Two capacitors stand side by side, 66 mm between centres, and have to be connected in parallel, plus to plus and minus to minus. Each has two M5 screw terminals on flat 10 mm posts, all at one height, with plus and minus 22.2 mm apart, square to the line between the cans.

Design the link; one part should do for both polarities, 800 a year. It carries up to 11.5 A at no more than 111 V DC. Ring lugs and 10 mm spring washers go on top of it under the same screws, so the contact faces must stay flat and must not tarnish in years of warm cabinet air. Keep at least 5 mm of clear air between plus and minus.

All four terminals are at one height, so a flat strip will do, with no bends. I cut it by laser from 2 mm copper, 80 mm long and 14 mm wide with full round ends, tumble it and tin it so that the contact faces stay bright.

The screws decide the width, not the current. A 14 mm strip gives the 10 mm washer 2 mm of metal on every side, and two strips 22.2 mm apart leave 8.2 mm of air between them. At a hole the section is still (14 - 5.5) x 2 = 17 mm², so 11.5 A is under 0.7 A/mm² and heating is negligible.

The two holes are 5.5 mm at 66 mm centres. Their 0.5 mm of play takes up small errors in how the cans stand, so the terminals aren't pulled sideways. The part is symmetrical and can't be fitted the wrong way round.

CAD program (CadQuery, mm):

```python
"""Bus bar."""

import cadquery as cq

CANS = [(112, 280), (178, 280)]
BAR_W, BAR_T, BAR_PITCH = 14, 2, CANS[1][0] - CANS[0][0]
CLEAR = {2.5: 2.9, 3: 3.4, 4: 4.5, 5: 5.5, 6: 6.6}

result = (
    cq.Workplane("XY")
    .slot2D(BAR_PITCH + BAR_W, BAR_W)
    .pushPoints([(-BAR_PITCH / 2, 0), (BAR_PITCH / 2, 0)])
    .circle(CLEAR[5] / 2)
    .extrude(BAR_T)
)
```
